Between the copper in a stator slot and the steel round it there must be insulation. This part provides it in a 400 V inverter-fed motor, one per slot, 120,000 a year.

- The slot runs through a 44 mm stack. It is 3.4 mm wide at radius 26, where the tooth tips begin, and 6.5 mm at its root at radius 37.9, with 2.8 mm corners.
- 100 wires of 0.57 mm over the enamel must fit at no more than 60 % fill.
- A closing strip 0.25 mm thick rests on the tooth tips afterwards. Its legs run 3 mm down inside this part.
- At both ends of the stack the wires bend over the steel edge; bare steel must stay at least 2.5 mm away along the surface.
- Winding up to 130 °C, then soaked in resin.

Every tenth of a millimetre here is taken from the copper, so the liner is a single layer of 0.25 mm PET film. PET is cheap, folds hot and serves to about 130 °C, which is exactly the limit asked; there is no reserve above it.

The blank is a plain rectangle cut on a steel-rule die, then folded hot round a mandrel into a U. One round fold follows the slot's root, so there are no sharp creases to crack.

It is 50 mm long and stands 3 mm out of the stack at each end. That keeps the wires off the steel edges.

The legs stop at radius 26.25, leaving 0.25 mm above the tooth tips for the closing strip. The strip's legs then overlap the liner by 3 mm, so no straight path remains from wire to iron. Resin fixes it in place.

The part in CadQuery (millimetres):

```python
"""Slot liner. A U that lines a slot down to the tooth tips."""

from math import cos, radians, tan
import cadquery as cq

SHEETS = 88
SHEET_T = 0.5
STACK_L = SHEETS * SHEET_T
SLOTS = 24
SLOT_ANGLE = 360 / SLOTS
TOOTH_W = 3.4
TOOTH_TIP_R = 26
SLOT_ROOT_R = 37.9
SLOT_CORNER = 2.8
LINER_T, LINER_OUT = 0.25, 3
WEDGE_T = 0.25


def lean(length, angle):
    """How far a face that leans by angle moves over length."""
    return length * tan(radians(angle))


def slot_half(x, inset=0.0):
    """Half a slot's width at x, between teeth with parallel sides."""
    return lean(x, SLOT_ANGLE / 2) - (TOOTH_W / 2 + inset) / cos(radians(SLOT_ANGLE / 2))


LINER_EDGE = TOOTH_TIP_R + WEDGE_T
LINER_L = STACK_L + 2 * LINER_OUT


def flank(x, inset):
    """A corner at x on a slot's flank, moved in by inset."""
    return (x, -slot_half(x, inset))


def slot_fill(inset):
    """The slot from the liner's edge to its root, moved in by inset."""
    half = [flank(LINER_EDGE, inset), flank(SLOT_ROOT_R - inset, inset)]
    return (
        cq.Workplane("XY")
        .polyline(half + [(x, -y) for x, y in half[::-1]])
        .close()
        .extrude(LINER_L)
        .edges("|Z and >X")
        .fillet(SLOT_CORNER - inset)
    )


liner = slot_fill(0).cut(slot_fill(LINER_T))

result = liner
```
